A welding gun's jaw swings through 22 degrees on a fixed, hard-chromed 30 mm f7 shaft, once or more for every spot. It needs a bearing at each side of the jaw.

What the bearing meets:
- a 36 mm bore in an insulating liner, 27.5 deep from the liner's 66 mm wide outer face; pressing the liner into the jaw and the bearing into the liner closes the bearing's bore by about 0.07;
- a fixed steel thrust face, 56 in diameter, which shims set between 4.55 and 5.45 mm outside the liner, to leave the bearing 0.05 of side play;
- grease, fed through the shaft into the space between the two bearings.

The weld force puts 10.1 kN on the pivot, shared equally. Spatter and dust surround the joint, and the grease has to stay in. We need 400 a year.

Slow swinging under 5.1 kN with grease at hand suits a plain bronze bush, turned from tube. A 22 mm body sits in the liner, and a 5 mm flange, 56 across like the steel face, takes side thrust.

The bore runs through the flange too, but the liner doesn't squeeze it there, so it stays wider and carries no load. Less its chamfer, the body bears on the shaft over 21.5 mm: 5,060 / (30 x 21.5) = 7.8 MPa.

The body is turned 0.06 over its seat for a press fit. That and the liner's own press fit squeeze the body's bore, so it is turned to 30.07 and closes to 30 in place, with no reaming afterwards.

A groove inside the flange takes a 30 x 2 O-ring. It lies outboard of all the bearing length, so grease stays in and dust stays out.

The part in CadQuery (millimetres):

```python
"""Pivot bush."""

import cadquery as cq

LEAD_IN = 0.5

PIVOT_D = 30
BUSH_D, BUSH_FLANGE_D, BUSH_FLANGE, BUSH_L = 36, 56, 5, 22
SEAL_GROOVE = (33.2, -3.8, -1.1)  # diameter, from, to: O-ring 30 x 2
BUSH_BORE = PIVOT_D + 0.07  # as turned: in the body it closes to the pivot's size when liner and bush are pressed in

# Outside of a flanged bush whose flange ends at z = 0
flange = (
    cq.Workplane("XY")
    .circle(BUSH_FLANGE_D / 2)
    .extrude(-BUSH_FLANGE)
    .faces("<Z").edges().chamfer(LEAD_IN)
)
body = (
    cq.Workplane("XY")
    .circle((BUSH_D + 0.06) / 2)
    .extrude(BUSH_L)
    .faces(">Z").edges().chamfer(LEAD_IN)
)

bush = flange.union(body).faces(">Z").workplane().hole(BUSH_BORE)
bush = bush.faces("<Z").edges(cq.selectors.RadiusNthSelector(0)).chamfer(0.3)
bush = bush.faces(">Z").edges(cq.selectors.RadiusNthSelector(0)).chamfer(LEAD_IN)

groove_d, groove_from, groove_to = SEAL_GROOVE
groove = (
    cq.Workplane("XY", origin=(0, 0, groove_from))
    .circle(groove_d / 2)
    .extrude(groove_to - groove_from)
)

result = bush.cut(groove)
```
